Background: a drone's piloting camera is held between two upright cheek plates. It needs a cushion in each, without play. This is the left one, 300 a year, from a plain two-part tool without slides.

From the cheek's centre, x rearward and y up:
- Seat: an opening through the 3 mm cheek, two overlapping lobes of 8.3 mm radius at (±4, 1), into which a small tooth of the cheek juts 0.6 mm at the rear.
- On the cheek's inner face a clamp frame leaves a 1.0 mm deep recess with lobes of 9.8 mm radius, then a window with lobes of 8.0 mm.
- The camera's side is 5.5 mm inward of that face.
- M2 camera screws pass from outside: a pivot at (−3.5, 4.5), and a second 8.5 mm below it that swings forward as the camera tilts.
- Tilt must stop at level and at 35° up.
- Some spare cameras have one M2 hole a side, near (4.8, 1).

A cushion that must also keep a camera's angle should be soft but not limp, so it is moulded in a polyurethane TPE of Shore 95A.

It is 0.15 mm larger all round than its seat, which removes the play, and a 0.3 mm chamfer helps it in. A notch for the cheek's tooth lets it fit only one way round. A flange 1.2 mm thick fills the 1.0 mm recess, so the clamp frame pinches it by 0.2 mm. A neck, 0.3 mm clear of the window, reaches the camera. Tightening the screws squeezes the insert between washer and camera, and that friction holds the tilt.

The upper screw has a round hole. The lower one runs in an arc of 8.5 mm radius and 35° long, whose ends are the stops. A 6 x 2.6 mm slot serves single-hole cameras. It lies over the hollow, so their screw bears on a wall of only 1.2 mm and grips more weakly, and with no second screw their tilt has no stops. For these cameras the brief is missed. To carry their screw, a 1.2 mm wall round the slot must reach through the hollow to the camera; to have stops, such a camera must get a housing with the two screw holes of the others.

The neck has 1° of draft. The body is hollow from the camera's side, with a 1.2 mm outer wall, so the two tool halves form everything.

The model, in build123d:

```python
"""Left insert."""

from math import acos, cos, degrees, radians, sin, tan
from build123d import *

PLATE_T = 3  # of the cheek, called the disc below
M2_HOLE = 2.2
DRAFT = 1
DISC_X = -86
DISC_Z = 25
DISC_Y = 15.5
LOBE_R, LOBE_X, LOBE_Z = 8.3, 4, 1  # the insert's two lobes, from the disc's centre
INSERT_GRIP = 0.15  # a soft insert is so much larger all round than its seat
FLANGE_W, FLANGE_T, SHOULDER = 1.2, 1.2, 0.6  # the keeper (the clamp frame) pinches its flange on the disc; it steps in toward the camera
PILOT_X = -89.5
PILOT_Z = 29.5
PILOT_RANGE = 35
PILOT_W = 20
PILOT_SCREWS = 8.5
SIDES = (-1, 1)


def polar(r, angle):
    return r * cos(radians(angle)), r * sin(radians(angle))


def rounded(corners):
    """A face from corners (x, y) or (x, y, radius)."""
    points = [Vector(c[0], c[1]) for c in corners]
    turns = []
    for k, c in enumerate(corners):
        p, r = points[k], c[2] if len(c) > 2 else 0
        a, b = (points[k - 1] - p).normalized(), (points[(k + 1) % len(points)] - p).normalized()
        half = acos(a.dot(b)) / 2
        turns.append((p + a * (r / tan(half)), p + (a + b).normalized() * (r / sin(half) - r), p + b * (r / tan(half))) if r else (p,))
    edges = []
    for turn, following in zip(turns, turns[1:] + turns[:1]):
        edges += [Edge.make_three_point_arc(*turn)] if len(turn) > 1 else []
        edges += [Edge.make_line(turn[-1], following[0])] if (turn[-1] - following[0]).length > 1e-6 else []
    face = Face(Wire(edges))
    return face if face.normal_at().Z > 0 else -face


def lobes(grow):
    """The figure of eight in which an insert sits, about the disc's centre."""
    r, waist = LOBE_R + grow, 2.5 - grow
    turn = degrees(acos(LOBE_X / (r + waist)))
    x, z = polar(r, turn)
    x, neck = LOBE_X - x, (r + waist) * sin(radians(turn)) - waist
    with BuildSketch() as eight:
        with BuildLine():
            for s in SIDES:
                ThreePointArc((s * x, LOBE_Z + z), (s * (LOBE_X + r), LOBE_Z), (s * x, LOBE_Z - z))
                ThreePointArc((-x, LOBE_Z + s * z), (0, LOBE_Z + s * neck), (x, LOBE_Z + s * z))
        make_face()
    return eight.sketch


def insert_seat(grow):
    """The lobes, with the notch at their rear."""
    with BuildSketch() as seat:
        add(lobes(grow))
        with Locations((LOBE_X + LOBE_R + 1, LOBE_Z)):
            Circle(1.6 - grow, mode=Mode.SUBTRACT)
        fillet([v for v in seat.vertices() if v.X > LOBE_X + LOBE_R - 1 and abs(v.Y - LOBE_Z) > 0.1], 1 + grow)
    return seat.sketch


hand = 1

pivot, reach = Vector(PILOT_X - DISC_X, PILOT_Z - DISC_Z), DISC_Y - PILOT_W / 2
swing = Edge.make_circle(PILOT_SCREWS, Plane(pivot), -90 - PILOT_RANGE, -90)
with BuildPart() as insert:
    extrude(insert_seat(INSERT_GRIP), amount=hand * PLATE_T)
    chamfer(insert.edges().group_by(Axis.Z)[-(hand > 0)], 0.3)
    extrude(lobes(FLANGE_W), amount=-hand * FLANGE_T)
    extrude(lobes(-SHOULDER), amount=-hand * reach, taper=DRAFT)  # passes the keeper and bears on the camera
    with BuildSketch(Plane.XY.offset(hand * (PLATE_T - FLANGE_T))):  # hollow from the camera's side, between the screws
        add(rounded([(-1, -4.2, 1), (4, -5.9, 5), (10.2, -3.5, 5), (10.2, 5.5, 5), (4, 7.9, 5), (-1, 6.2, 1), (-1, 2, 1.5), (-6, 2, 1.5), (-6, 7.3, 0.8), (-10.2, 4.5, 4), (-10.2, -0.2, 1), (-5.5, -1.6, 2), (-1, -1.6, 1.2)]))
    extrude(amount=-hand * (PLATE_T + reach), taper=-DRAFT / 2, mode=Mode.SUBTRACT)
    with BuildSketch():
        SlotArc(swing, M2_HOLE)  # its ends stop the tilt
        with Locations((4.8, LOBE_Z)):
            SlotOverall(6, 2.6)  # for cameras with one screw a side
        with Locations(pivot):
            Circle(M2_HOLE / 2)
    extrude(amount=10, both=True, mode=Mode.SUBTRACT)

result = insert.part
```
